This is the last gear of a reducer that turns a blasting head at 75 rpm. It sits on a hollow spindle between two ball bearings, in grease. Positions run from the front bearing's rear face.

- Spindle: 40 mm, with a round-ended key 6 × 6 × 14 that stands 2.5 mm proud.
- Bearing inner rings, 49 mm across, at 0 and 14 mm. The gear spaces them and passes 1,260 N between them.
- Their outer rings stand still and must not be touched.
- Pinion: 20 teeth, module 1.25, 20° pressure angle, axis 55 mm away, teeth from 0.5 to 13.5.
- Ratio 3.4 to 1.
- Torque at stall: 30 N m.
- Casing room: 92 mm across.
- 300 a year.

The ratio and the pinion give 68 teeth, 87.5 mm over the tips, which leaves 2.25 mm to the casing. The teeth are 12 mm wide, half a millimetre inside the pinion's at each end, so small end play costs no contact.

At stall the teeth carry 30 N m / 42.5 mm = 706 N. With a form factor of 0.43 that is 706 / (12 × 1.25 × 0.43) = 109 MPa at the root. Heat-treated 42CrMo4 bears this without case-hardening, so the teeth are finished by the hob.

A hub 48 mm across stands 1 mm out on each side. It touches only the inner rings and holds the teeth clear of the outer ones. The rim is solid down to the bore, which is turned in one holding with the rim and one face.

The keyway runs right through for the broach, 6 mm wide and 2.8 deep. The key's straight 8 mm presses on its side with 1,500 N / 20 mm² = 75 MPa.

CAD program (build123d, mm):

```python
"""Gear."""

import math
from collections import namedtuple
from build123d import *

Teeth = namedtuple("Teeth", "module count")
Bearing = namedtuple("Bearing", "bore d width")


def contour(origin, *corners, bore=False):
    """A turned outline from front to rear as (radius, z, signed radius of the arc that ends there, or 0).
    A corner is (diameter, station), and may add a chamfer, or a corner radius as a negative number."""
    spots = [Vector(c[0] / 2, c[1] - origin) for c in corners]
    across = Vector(1 if bore else -1, 0)
    around = [spots[0] + across, *spots, spots[-1] + across]
    points = []
    for corner, before, at, after in zip(corners, around, spots, around[2:]):
        size = corner[2] if len(corner) > 2 else 0
        back, on = (before - at).normalized(), (after - at).normalized()
        leg = size if size >= 0 else -size / math.tan(math.radians(back.get_angle(on)) / 2)
        arc = 0 if size >= 0 else math.copysign(size, back.cross(on).Z)
        points += [(at + back * leg, 0), (at + on * leg, arc)] if size else [(at, 0)]
    return [(round(p.X, 4), round(p.Y, 4), arc) for p, arc in points]


def polar(radius, *angles):
    return [(radius * math.cos(math.radians(a)), radius * math.sin(math.radians(a))) for a in angles]


MAIN_BEARING = Bearing(40, 68, 15)
GEAR = Teeth(1.25, 68)
PRESSURE_ANGLE, BACKLASH, INNER_ADDENDUM = 20, 0.04, 0.9  # backlash on each wheel


def tip_d(teeth):
    return teeth.module * (teeth.count + 2)


def pilot_d(teeth):
    """The bore that inner teeth are broached from."""
    return round(teeth.module * (teeth.count - 2 * INNER_ADDENDUM), 1)


GEAR_W = 12
HUB_D = 48
HUB_L = 1
KEY_W = 6
KEY_IN_HUB = 2.8
GEAR_BORE = MAIN_BEARING.bore + 0.04
GEAR_OUT = contour(0, (HUB_D, 0, 0.3), (HUB_D, HUB_L), (tip_d(GEAR), HUB_L, 0.5), (tip_d(GEAR), HUB_L + GEAR_W, 0.5), (HUB_D, HUB_L + GEAR_W), (HUB_D, GEAR_W + 2 * HUB_L, 0.3))
GEAR_IN = contour(0, (GEAR_BORE, 0, 0.6), (GEAR_BORE, GEAR_W + 2 * HUB_L, 0.6), bore=True)


def half_section(outside, inside=None):
    """The face that is revolved about z: between an outer contour and a bore's, or the axis."""
    inside = inside or [(0, outside[0][1], 0), (0, outside[-1][1], 0)]
    with BuildSketch(Plane.XZ) as section:
        with BuildLine():
            for side in (outside, inside):
                for a, b in zip(side, side[1:]):
                    RadiusArc(a[:2], b[:2], b[2]) if b[2] else Line(a[:2], b[:2])
            for end in (0, -1):
                Line(outside[end][:2], inside[end][:2])
        make_face()
    return section.sketch


def flank(teeth, inner=False):
    """(radius, half angle of the tooth) at the root, and at foot, middle and tip of the involute. An inner gear is cut by such a tooth."""
    pitch_r, alpha = teeth.module * teeth.count / 2, math.radians(PRESSURE_ANGLE)
    base_r = pitch_r * math.cos(alpha)
    root_r = pilot_d(teeth) / 2 - 0.1 if inner else pitch_r - 1.25 * teeth.module
    tip_r = pitch_r + (1.2 if inner else 1.1) * teeth.module  # an outer tooth is cut off by its blank
    thickness = math.pi * teeth.module / 2 + (BACKLASH if inner else -BACKLASH)

    def half(r):
        roll = math.acos(min(base_r / r, 1))
        return math.degrees(thickness / 2 / pitch_r + math.tan(alpha) - alpha - math.tan(roll) + roll)

    foot_r = max(root_r, base_r)
    return [(r, half(r)) for r in sorted({root_r, foot_r, 0.6 * foot_r + 0.4 * tip_r, tip_r})]


def toothed(teeth, z, inner=False):
    """The outline of a gear at height z, with a tooth on +x."""
    side, step = flank(teeth, inner), 360 / teeth.count
    rising, falling = ([polar(r, sense * half)[0] for r, half in side] for sense in (-1, 1))
    with BuildLine(mode=Mode.PRIVATE) as tooth:
        for points in (rising, falling):
            ThreePointArc(*points[-3:])
            if len(points) > 3:
                Line(*points[:2])
        Line(rising[-1], falling[-1])
        Line(falling[0], polar(side[0][0], step - side[0][1])[0])
    rim = Wire([edge.rotate(Axis.Z, k * step) for k in range(teeth.count) for edge in tooth.edges()])
    with BuildSketch(Plane.XY.offset(z)) as outline:
        add(Face(rim))
    return outline.sketch


def tooth_gaps(teeth, z):
    """What the hob takes away."""
    with BuildSketch(Plane.XY.offset(z)) as gaps:
        Circle(tip_d(teeth) / 2 + 1)
        add(toothed(teeth, 0), mode=Mode.SUBTRACT)
    return gaps.sketch


with BuildPart() as gear:
    revolve(half_section(GEAR_OUT, GEAR_IN), Axis.Z)
    extrude(tooth_gaps(GEAR, HUB_L), GEAR_W, mode=Mode.SUBTRACT)
    Box(MAIN_BEARING.bore / 2 + KEY_IN_HUB, KEY_W, GEAR_W + 2 * HUB_L, align=(Align.MIN, Align.CENTER, Align.MIN), mode=Mode.SUBTRACT)

result = gear.part
```
